- The hinge barrel at the foot of a steering tiller, which folds down about a cross pin.
- Datum: the pin's axis and the tiller's mid-plane.
- The tiller's two side plates are 3 mm thick, with outer faces 45 mm either side of the mid-plane. The barrel joins them.
- The 20 mm pin turns in two flanged bronze bushes, one from each end: 25 mm seats, 20 mm long, flanges 31 mm across and 2 mm thick.
- The fork's ears stand 47.4 mm either side of the mid-plane.
- Load: a 200 N sideways pull at the grips, 830 mm from the pin.
- Used outdoors; 40 a year.

A sideways pull on the grips tries to twist the tiller off its pin: 200 N x 0.83 m = 166 N m. The bushes' middles lie 70 mm apart, so each takes about 2.4 kN, or 6 MPa on its bore. That is easy for bronze, provided both seats stay in line.

So I make one through sleeve and not two short rings. It is turned from S235, which welds well to the thin side plates, with a single 25 mm bore that puts both seats on one axis. The length is 90 mm, flush with the plates' outer faces. Bush flanges and ears then leave 0.4 mm of play on each side.

The outside is 38 mm. The 6.5 mm wall keeps its shape better than a thin tube when the plates are welded on, and its end faces back the whole 31 mm flange. Chamfers of 0.8 mm lead the bushes in. The welds lie right around the seats and still draw them in a little, so the bore is reamed through to 25 H7 after welding, before the bushes are pressed in.

The part in OpenSCAD (millimetres):

```openscad
// Tiller boss.

$fn = 96;

LEAD = 0.8;  // lead-in chamfer
SMALL_SEAT = 25;
TILLER_W = 90;
TILLER_BOSS_D = 38;

od = TILLER_BOSS_D;
bore = SMALL_SEAT;
length = TILLER_W;
lead = LEAD;

// Revolves the outside and the through bore, with lead-in chamfers at both ends.
rotate_extrude()
    polygon([
        [od / 2 - lead, -length / 2],
        [od / 2, -length / 2 + lead],
        [od / 2, length / 2 - lead],
        [od / 2 - lead, length / 2],
        [bore / 2 + lead, length / 2],
        [bore / 2, length / 2 - lead],
        [bore / 2, -length / 2 + lead],
        [bore / 2 + lead, -length / 2]
    ]);
```
